A robot vacuum rests its nose on one small swivelling caster. Please design the roller in it.

The roller turns on a fixed, ground stainless pin of 3 mm, whose axis is 9 mm above the floor. The fork's cheeks are 13.6 mm apart at the pin. The head of the swivel stem hangs 11.1 mm above the pin's axis, and 7 mm ahead of it.

It carries 6 N in normal running and up to 17 N as the robot tips off a door sill. Travel is 0.28 m/s, in both directions, and the fork swivels the roller round on the spot at each reversal. Expect hair, grit and wet floors, and no lubrication after assembly. It must not mark wooden floors. We need 50,000 a year.

Dry running on a steel pin points to acetal, which also ignores water. At 6 N the bore sees 6 / (3 x 13) = 0.15 MPa and slides at 0.05 m/s, a very light duty. The bore is 3.2 mm, so the roller spins freely.

The radius is 9 mm, set by the pin's height. The width is 13 mm, which leaves 0.3 mm at each cheek. The tread is crowned, falling to 7.8 mm at the edges. It therefore touches the floor near its middle and scrubs less as the fork swivels.

A solid roller would sink as it cooled in the mould. Instead, a 2 mm web joins a 7.2 mm hub to the rim, with a recess from each side. Both halves are alike, so the mould parts at the middle, and the roller fits either way round.

The part in CadQuery (millimetres):

```python
"""Caster roller, stood on end: the pin's axis is z, and z = 0 is the middle of the roller's width."""

import cadquery as cq

CASTER_R = 9
CASTER_W = 13
CASTER_PIN = 3


def make_caster_roller():
    w, r = CASTER_W / 2, CASTER_PIN / 2 + 0.1
    half = [(r, w), (3.6, w), (3.8, 1), (CASTER_R - 2.8, 1), (CASTER_R - 2.6, w), (CASTER_R - 1.2, w), (CASTER_R - 0.3, w / 2)]
    profile = half + [(CASTER_R, 0)] + [(x, -z) for x, z in half[::-1]]
    return cq.Workplane("XZ").polyline(profile).close().revolve(360, (0, 0, 0), (0, 1, 0))


result = make_caster_roller()
```
